A disconnector closes by rolling an upright copper round between sprung fingers, two on each side of a block. We need the finger.

Datum: the block's side face, and the line on it where the finger's heel rests and takes its current.
- Guide: a Ø6 shoulder screw, 6 mm from the heel. The finger must be able to rock there.
- Spring: a pin held by an M5 screw, 24 mm from the heel, pulls the finger to the block with about 240 N.
- Round: Ø40. Its axis runs across the finger, 27 mm inward of the face, and stops 83 mm from the heel. It enters from the free end. Conductor pull can draw it back by 12 mm, and contact must hold.
- The next finger lies alongside at 23 mm pitch.
- A quarter of 630 A, of 20 kA for 4 s and of 50 kA peak.
- Hand operated, so closing force must stay low; 2,000 operations outdoors, greased yearly.
- 3,600 a year.

The finger is a stiff lever and the separate spring does the pressing, so the copper need not be springy. It is cut from 4 mm half-hard strip, 22 mm wide, bent twice and silvered.

The contact crest lies 88 mm from the heel, so 240 × 24/88 = 65 N reaches the round, which a hand can still overcome. Bending is worst at the spring's hole: 65 × 64 = 4,160 N·mm on 16.5 x 4 mm, or 95 MPa. Soft copper would bend; half-hard holds.

Beside the guide hole (22 − 6.2) × 4 = 63 mm² carry 158 A, or 2.5 A/mm².

The strip slopes inward at 10° to a crest of 16 mm radius, which the round pushes out by 1.2 mm as it passes. It stops 5 mm further in. Drawn back by 12 mm, it stands 7 mm outside the crest and still spreads the finger by 0.5 mm. The tip flares at 35° to lead the round in.

The model, in CadQuery:

```python
"""Contact finger. It lies on the block with z = 0, and rocks on its heel at x = 0, where the current enters."""

from math import cos, radians, sin, tan
import cadquery as cq

POST_X = 325
SLIP = 0.2
CLEAR = {4: 4.5, 5: 5.5, 6: 6.6, 8: 9, 10: 11, 12: 14, 16: 18}  # clearance holes
MALE_D = 40
MALE_CENTRE = 329
FINGER_BLOCK = (34, 54, 50)
FINGER_W = 22
FINGER_T = 4
FINGER_HEEL = 238
FINGER_GUIDE = 244
FINGER_PULL = 262
FINGER_SLOPE, FINGER_FLARE, FINGER_TIP_L, FINGER_R = 10, 35, 16, 12
FINGER_SET = 1.2  # the male contact spreads each finger so far at its crest
OVERTRAVEL = 5  # and closes so far past it, as the conductors' rated pull draws the posts up to 12 apart
FINGER_CREST = 2 * POST_X - MALE_CENTRE + OVERTRAVEL
GUIDE_D = 6


def polar(r, angle, centre=(0, 0)):
    return (centre[0] + r * cos(radians(angle)), centre[1] + r * sin(radians(angle)))


drop, middle = (FINGER_BLOCK[1] - MALE_D) / 2 + FINGER_SET, FINGER_T / 2
centre = (FINGER_CREST - FINGER_HEEL, FINGER_R + FINGER_T - drop)
crest = (FINGER_FLARE - FINGER_SLOPE) / 2 - 90  # the angle halfway round the crest's bend
knee = polar((FINGER_R + middle) / cos(radians(FINGER_FLARE + FINGER_SLOPE) / 2), crest, centre)
crank = (knee[0] - (middle - knee[1]) / tan(radians(FINGER_SLOPE)), middle)
crank_centre = (crank[0] - (FINGER_R + middle) * tan(radians(FINGER_SLOPE) / 2), -FINGER_R)
tip = polar(FINGER_TIP_L, FINGER_FLARE, knee)
outer = FINGER_R + FINGER_T

result = (
    cq.Workplane("XZ")
    # underside, from the heel to the tip
    .moveTo(0, 0)
    .lineTo(crank_centre[0], 0)
    .threePointArc(
        polar(FINGER_R, 90 - FINGER_SLOPE / 2, crank_centre),
        polar(FINGER_R, 90 - FINGER_SLOPE, crank_centre),
    )
    .lineTo(*polar(outer, -90 - FINGER_SLOPE, centre))
    .threePointArc(polar(outer, crest, centre), polar(outer, FINGER_FLARE - 90, centre))
    .lineTo(*polar(middle, FINGER_FLARE - 90, tip))
    # and back along the top
    .lineTo(*polar(middle, FINGER_FLARE + 90, tip))
    .lineTo(*polar(FINGER_R, FINGER_FLARE - 90, centre))
    .threePointArc(polar(FINGER_R, crest, centre), polar(FINGER_R, -90 - FINGER_SLOPE, centre))
    .lineTo(*polar(outer, 90 - FINGER_SLOPE, crank_centre))
    .threePointArc(
        polar(outer, 90 - FINGER_SLOPE / 2, crank_centre),
        (crank_centre[0], FINGER_T),
    )
    .lineTo(0, FINGER_T)
    .close()
    .extrude(FINGER_W / 2, both=True)
)
for x, d in ((FINGER_GUIDE, GUIDE_D + SLIP), (FINGER_PULL, CLEAR[5])):
    result = result.faces(">Z").workplane(origin=(x - FINGER_HEEL, 0, FINGER_T)).hole(d)
```
